- A middle stage in a small gearmotor: it slows its driver 3:1 and passes the motion back to a second gear on the driver's axis.
- Needed: 20,000 a year.
- Datum: gearbox seam, on this gear's axis; z toward the wheel.
- Runs free on a 3.8 mm nylon spindle between faces at z −1.45 and 5.55 mm.
- Driver: nylon pinion, 12 teeth, module 0.5, 20°, tip diameter 7.25 mm, 12 mm away, z −2.75 to 1.3 mm.
- Driven: nylon wheel, 32 teeth, same module, tip diameter 17.0 mm, on the driver's axis, z 3.2 to 5.0 mm.
- Room: housing walls 9.9 mm from the axis; crown teeth on the driver reach up to z −1.65 mm.
- At stall the driver pushes with 2.2 N, and the driven wheel resists with 5 N. Speed is 800 rpm, greased.

A 3:1 step from 12 teeth needs 36. With a 32-tooth wheel on the same 12 mm centre distance, the pinion must have 48 − 32 = 16 teeth. Both are moulded as one piece in acetal, which runs well against the nylon gears and spindle.

The 36-tooth wheel lies from z −1.3 to 0.9 mm, just above the crown teeth. Its tip radius is 9.4 mm, inside the 9.9 mm walls. The pinion continues to z 5.4 mm and covers the driven wheel's full 1.8 mm face. Its teeth see about 5 / (1.8 × 0.5 × 0.3) = 19 MPa at stall.

The teeth are long, so they overlap their mates by 1.05 and 1.1 mm. Clearance in the bores can then let the axes drift apart without losing the mesh.

The 4.0 mm bore leaves 0.2 mm on the spindle and 1.4 mm of wall under the pinion's roots. End play is 0.15 mm at each face.

The part in build123d (millimetres):

```python
"""First gear. Runs free on the nylon spindle."""

from math import acos, cos, degrees, pi, radians, sin, tan
from build123d import *

RUN = 0.2
MODULE, PRESSURE_ANGLE, TOOTH_THINNING = 0.5, 20, 0.05
MOTOR_TEETH = 8
FAST_PINION, FAST_WHEEL, SLOW_PINION, SLOW_WHEEL = 12, 36, 16, 32
SHIFT = {MOTOR_TEETH: 0.3, FAST_PINION: 0.35, FAST_WHEEL: -0.2, SLOW_PINION: 0.2, SLOW_WHEEL: -0.05}
ADDENDUM = {MOTOR_TEETH: 0.8, FAST_PINION: 0.9, FAST_WHEEL: 1.05, SLOW_PINION: 1.0, SLOW_WHEEL: 1.05}
DEDENDUM = {MOTOR_TEETH: 1.25, FAST_PINION: 1.4, FAST_WHEEL: 1.3, SLOW_PINION: 1.4, SLOW_WHEEL: 1.35}
SPINDLE_D = 3.8
END_PLAY = 0.15
FIRST_Z0, FIRST_Z1 = -1.3, 0.9
OUTPUT_Z0 = 5.55


def polar(r, angle):
    return r * cos(radians(angle)), r * sin(radians(angle))


def tip_radius(teeth):
    return MODULE * (teeth / 2 + ADDENDUM[teeth] + SHIFT[teeth])


def spur(teeth, gap_first=False):
    """Involute teeth, with a tooth (or a gap) on +X."""
    alpha, pitch_r = radians(PRESSURE_ANGLE), MODULE * teeth / 2
    base_r, tip_r, root_r = pitch_r * cos(alpha), tip_radius(teeth), pitch_r - MODULE * (DEDENDUM[teeth] - SHIFT[teeth])
    thickness = MODULE * (pi / 2 + 2 * SHIFT[teeth] * tan(alpha)) - TOOTH_THINNING

    def half_angle(r):
        roll = acos(min(1, base_r / r))
        return degrees(thickness / 2 / pitch_r + tan(alpha) - alpha - tan(roll) + roll)

    radii, step = [root_r + (tip_r - root_r) * k / 5 for k in range(6)], 360 / teeth
    with BuildSketch() as gear:
        with BuildLine():
            for k in range(teeth):
                middle = step * (k + 0.5 * gap_first)
                rising, falling = ([polar(r, middle + s * half_angle(r)) for r in radii] for s in (-1, 1))
                Spline(rising)
                ThreePointArc(rising[-1], polar(tip_r, middle), falling[-1])
                Spline(falling)
                ThreePointArc(falling[0], polar(root_r, middle + step / 2), polar(root_r, middle + step - half_angle(root_r)))
        make_face()
    return gear.sketch


with BuildPart() as gear:
    extrude(Plane.XY.offset(FIRST_Z0) * spur(FAST_WHEEL), FIRST_Z1 - FIRST_Z0)
    extrude(Plane.XY.offset(FIRST_Z1) * spur(SLOW_PINION, gap_first=True), OUTPUT_Z0 - END_PLAY - FIRST_Z1)
    Hole((SPINDLE_D + RUN) / 2)

result = gear.part
```
